Design one of the two side walls that brace a robot arm's upright against its foot plate. Measure x backward from the upright's rear face and z up from the foot plate's top.

- Upright: three M5 x 16 screws at z 28, 83 and 128, each reaching 9.5 mm into this part.
- Foot plate: two M6 x 16 screws from below at x 53 and 123, reaching 10.5 mm in.
- A closing panel lies on the sloping edge, which falls at 44° from z 163.8 at the upright. Three M4 screws, 25, 110 and 195 mm down the slope, reach 7 mm in.
- All screws lie in one plane, parallel to the wall.
- The arm pulls the upright forward; this wall takes up to 125 Nm in its own plane.
- The outside is visible and must keep out dust and splashes.
- The foot plate ends at x 178.
- 300 a year.

Threads enter this wall from three edges, so its thickness follows from the largest. In 12 mm plate an M6 thread has 3 mm of metal on each side. The top M5 screw, if it worked alone, would carry 125 / 0.128 = 1 kN, and the rear M6 about as much, which is little for either.

I mill it from 6061-T6 as a triangle 168.6 mm long. The thin end is cut off 1 mm high instead of running out to a knife edge.

The middle of the plate does little, so a 9 mm deep pocket lightens it from the inside. The 3 mm floor that remains keeps the outside plain and closed. The rim round the pocket is 17 mm wide because the deepest tap drill, for the M6 screws, goes in 14.5 mm and must not break through. The pocket's corners have a 7 mm radius, which a stout cutter can follow. The plate is anodised black.

The model, in FreeCAD:

```python
"""Front side plate. inward: the way along y in which its pocket opens.

Here x points forward from the upright's front face, and z up from the foot plate's underside.
Both plates are 12 mm thick, so the brief's x is -x - 12 here, and its z is z - 12.
"""

import FreeCAD as App
import Part
from FreeCAD import Vector
from math import cos, radians, tan

THREAD = {
    4: dict(pitch=0.7, core=3.3),
    5: dict(pitch=0.8, core=4.2),
    6: dict(pitch=1, core=5),
}
FOOT_T = 12
UPRIGHT_T = 12
SIDE_T = 12
SLOPE, SLOPE_TOP, SIDE_TIP = 44, 180, 1
PANEL_T = 3
PANEL_SCREWS = (25, 110, 195)  # down the slope
SIDE_SCREWS_X, SIDE_SCREWS_Z = (-65, -135), (40, 95, 140)
BASE_M, BASE_GRIP, SIDE_GRIP, BASE_SCREW = 6, 5.5, 6.5, 16
SIDE_POCKET = 9
SIDE_RIM = 17
POCKET_R = 7
SIDE_TOP = SLOPE_TOP - PANEL_T / cos(radians(SLOPE))
SIDE_L = (SIDE_TOP - FOOT_T - SIDE_TIP) / tan(radians(SLOPE))
ON_SLOPE = App.Placement(
    Vector(-UPRIGHT_T, 0, SIDE_TOP),
    App.Rotation(Vector(0, 1, 0), -SLOPE) * App.Rotation(Vector(0, 0, 1), 180),
)


def section(points, y):
    """The face with this outline of (x, z) points, square to the y axis."""
    corners = [Vector(x, y, z) for x, z in points]
    return Part.Face(Part.makePolygon(corners + corners[:1]))


def tap_depths(m, grip):
    """Depth of thread and of tap drill for a screw that goes in by grip."""
    thread = round(2 * (grip + 2 * THREAD[m]["pitch"]) + 0.49) / 2
    return thread, thread + round(4 * THREAD[m]["pitch"] + 0.49) / 2


def tapped(m, grip, point, direction):
    thread, drill = tap_depths(m, grip)
    return Part.makeCylinder(m / 2, thread, point, direction).fuse(
        Part.makeCylinder(THREAD[m]["core"] / 2, drill, point, direction)
    )


def side_outline():
    return [(-UPRIGHT_T, FOOT_T), (-UPRIGHT_T, SIDE_TOP), (-UPRIGHT_T - SIDE_L, FOOT_T + SIDE_TIP), (-UPRIGHT_T - SIDE_L, FOOT_T)]


def side_pocket(inward):
    """A triangle with round corners, a rim's width inside the foot, upright and slope edges."""
    right, bottom = -UPRIGHT_T - SIDE_RIM, FOOT_T + SIDE_RIM
    slope_z = SIDE_TOP - SIDE_RIM / cos(radians(SLOPE))  # height of the pocket's slope line at x = -UPRIGHT_T
    top = slope_z - SIDE_RIM * tan(radians(SLOPE))
    left = -UPRIGHT_T - (slope_z - bottom) / tan(radians(SLOPE))
    profile = section([(right, bottom), (right, top), (left, bottom)], inward * SIDE_T / 2)
    pocket = profile.extrude(Vector(0, -inward * SIDE_POCKET, 0))
    corners = [e for e in pocket.Edges if e.BoundBox.YLength > SIDE_POCKET / 2]
    return pocket.makeFillet(POCKET_R, corners)


inward = 1

side = section(side_outline(), -SIDE_T / 2).extrude(Vector(0, SIDE_T, 0))
side = side.cut(side_pocket(inward))
for x in SIDE_SCREWS_X:
    side = side.cut(tapped(BASE_M, BASE_SCREW - BASE_GRIP, Vector(x, 0, FOOT_T), Vector(0, 0, 1)))
for z in SIDE_SCREWS_Z:
    side = side.cut(tapped(5, BASE_SCREW - SIDE_GRIP, Vector(-UPRIGHT_T, 0, z), Vector(-1, 0, 0)))
for x in PANEL_SCREWS:
    point = ON_SLOPE.multVec(Vector(x, 0, 0))
    side = side.cut(tapped(4, 10 - PANEL_T, point, ON_SLOPE.Rotation.multVec(Vector(0, 0, -1))))

result = side.removeSplitter()
Part.show(result)
```
